Operators set loaded wafer cassettes by hand into a seat on a machine's deck, and this part guides one side of the cassette's feet; a second one faces it 100 mm away. Two steel sleeves, 8 mm in diameter and 118 apart, stand 8 mm proud of the PP deck, with their axes 8.5 mm outside the guiding face, and each is bored for an M4 screw into the frame. Along the face, the cassette reaches from 61 mm on one side of the sleeves' middle to 82 mm on the other, where an end block begins. Cassettes weigh about 1.5 kg loaded and bring traces of dilute hydrochloric acid and ammonia. The deck is wiped with alcohol. 160 a year.

The seat rubs on cassettes and meets acid, ammonia and alcohol, so the rail is PVDF: it resists all three, is harder than PP and sheds little. A plain bar needs only milling.

It is 157 long, 15 wide and 15 high, and ends nearly 4 short of the end block. With its holes placed evenly about the middle, the same piece serves both sides when turned round.

The top 5 of the guiding face slopes back at 30° from upright. A cassette set down up to 2.9 off still slides in, and the lower 10 then locate it.

The sleeves enter holes of 8.1 and place the rail. Counterbores of 10 start 8 above the deck, level with the sleeves' ends, so each screw presses through its washer on steel and the plastic cannot creep loose. The screw heads stay below the top.

CAD program (CadQuery, mm):

```python
"""Nest rail."""

import math
import cadquery as cq


def tan(degrees):
    return math.tan(math.radians(degrees))


NEST_H = 15
NEST_LEAD = 5
NEST_RAIL_W = 15
NEST_RAIL_L = 157
NEST_SCREW_IN, NEST_GRIP, NEST_COUNTERBORE = 8.5, 8, 10
SLEEVE_D = 8  # steel sleeves stand in the frame, locate the rail and take the screws' force
SLEEVE_HOLE = SLEEVE_D + 0.1
GUIDE_FLANK = 30  # of the lead-ins that guide a carrier down
NEST_RAIL_HOLES = 118


def locating_block(length, thick, high, lead):
    """A bar along x whose face y = 0 locates a carrier, with a lead-in above it."""
    return (
        cq.Workplane("YZ")
        .polyline([(0, 0), (thick, 0), (thick, high), (lead * tan(GUIDE_FLANK), high), (0, high - lead)])
        .close()
        .extrude(length / 2, both=True)
    )


length = NEST_RAIL_L
thick = NEST_RAIL_W
spacing = NEST_RAIL_HOLES

result = (
    locating_block(length, thick, NEST_H, NEST_LEAD)
    .copyWorkplane(cq.Workplane("XY", origin=(0, NEST_SCREW_IN, NEST_H)))
    .rarray(spacing, 1, 2, 1)
    .cboreHole(SLEEVE_HOLE, NEST_COUNTERBORE, NEST_H - NEST_GRIP)
)
```
